Two short shafts in each wrist have a bevel gear inside, in oil, and a belt pulley outside, in the dry. Each needs a carrier that goes in as a unit: 2,400 a year, all alike.

From the gears' apex outward: the gear's shimmed back is at 22, the belt's middle at 81. The shaft is 10 mm, with 12 between 28 and 64. It runs in 10 × 22 × 6 bearings at 22 to 28 and 64 to 70, with a 12 × 19 × 3 seal inside the outer one. The housing's face is at 66, with a 38 mm bore that may narrow to 36 at 47, and four M4 threads on a 49 circle. In one place a 60 × 78 bearing ends flush with that face, and its inner ring needs holding; stay within 66 mm there. Peak gear force 105 N, of which 81 N is tangential and the rest comes from the pressure angle and the spiral; belt pull 59 N plus tension, 5,200 rpm.

The bearings stand 42 mm apart between middles and the belt overhangs the outer one by 14 mm, so loads stay small and 6061-T6 bar is enough. The spigot and the inner bearing's seat are turned in one clamping; a collet on the spigot then brings the outer bearing's seat and the seal's onto the same axis.

The spigot is 37.96 mm from 48 to 66, just short of the housing's step, and slims to 32 inside the 36 mm bore. An O-ring groove round it keeps the oil in; the shaft seal has its seat directly behind the outer bearing. Between the bearings the bore is 17 mm, which gives the inner one a shoulder and clears the 12 mm shaft; the outer one stands on the edge of the seal's seat.

The flange is 64 mm and 4 thick, with four 4.5 mm holes. It overlaps a 60 mm bearing bore by 2 mm all round, so the same piece also keeps that inner ring from coming off. It doesn't clamp it: the flange lands on the housing's face, and a ring of this size may be up to 0.15 mm narrow. Within that play the ring's own tight fit holds it. The inner end stops at 22.5, so the bearing, not the cartridge, meets the gear's shim.

The part in CadQuery (millimetres):

```python
"""Bevel cartridge."""

import cadquery as cq

CLEAR = {3: 3.4, 4: 4.5, 5: 5.5, 6: 6.6, 8: 9, 10: 11, 20: 22}
SLIP = 0.04
PRESS = 0.01
LEAD = 0.5  # chamfer on each standing corner

SEAL_GROOVE = (2.8, 1.6)
SEALS = {"Cartridge seal": (12, 19, 3)}
CARTRIDGE_SEAT = 66
CARTRIDGE_D, CARTRIDGE_STEP, CARTRIDGE_FIX = 38, 47, 49
MITRE_BACK = 22
CARTRIDGE_RING, CARTRIDGE_SEAL = 53, 60.5  # O-ring and shaft seal

bottom, top = MITRE_BACK + 0.5, 70
shoulder = CARTRIDGE_STEP + 1
spigot = (CARTRIDGE_D - SLIP) / 2
groove = CARTRIDGE_D / 2 - SEAL_GROOVE[1]
groove_low = CARTRIDGE_RING - SEAL_GROOVE[0] / 2
groove_high = CARTRIDGE_RING + SEAL_GROOVE[0] / 2
bearing = (22 - PRESS) / 2
bore = 17 / 2
seal = SEALS["Cartridge seal"][1] / 2

# (radius, z) along the turned steps
outside = [
    (16 - LEAD, bottom), (16, bottom + LEAD), (16, shoulder),
    (spigot - LEAD, shoulder), (spigot, shoulder + LEAD),
    (spigot, groove_low), (groove, groove_low), (groove, groove_high), (spigot, groove_high),
    (spigot, CARTRIDGE_SEAT),
    (32 - LEAD, CARTRIDGE_SEAT), (32, CARTRIDGE_SEAT + LEAD), (32, top - LEAD), (32 - LEAD, top),
]
inside = [
    (bearing + LEAD, bottom), (bearing, bottom + LEAD), (bearing, 28),
    (bore + LEAD, 28), (bore, 28 + LEAD), (bore, CARTRIDGE_SEAL - LEAD), (bore + LEAD, CARTRIDGE_SEAL),
    (seal, CARTRIDGE_SEAL), (seal, 64 - LEAD), (seal + LEAD, 64),
    (bearing, 64), (bearing, top - LEAD), (bearing + LEAD, top),
]

cartridge = (
    cq.Workplane("XZ")
    .polyline(outside + inside[::-1])
    .close()
    .revolve(360, (0, 0, 0), (0, 1, 0))
)

# fixing holes
result = (
    cartridge.faces(">Z")
    .workplane(origin=(0, 0, top))
    .polarArray(CARTRIDGE_FIX / 2, 45, 360, 4)
    .hole(CLEAR[4])
)
```
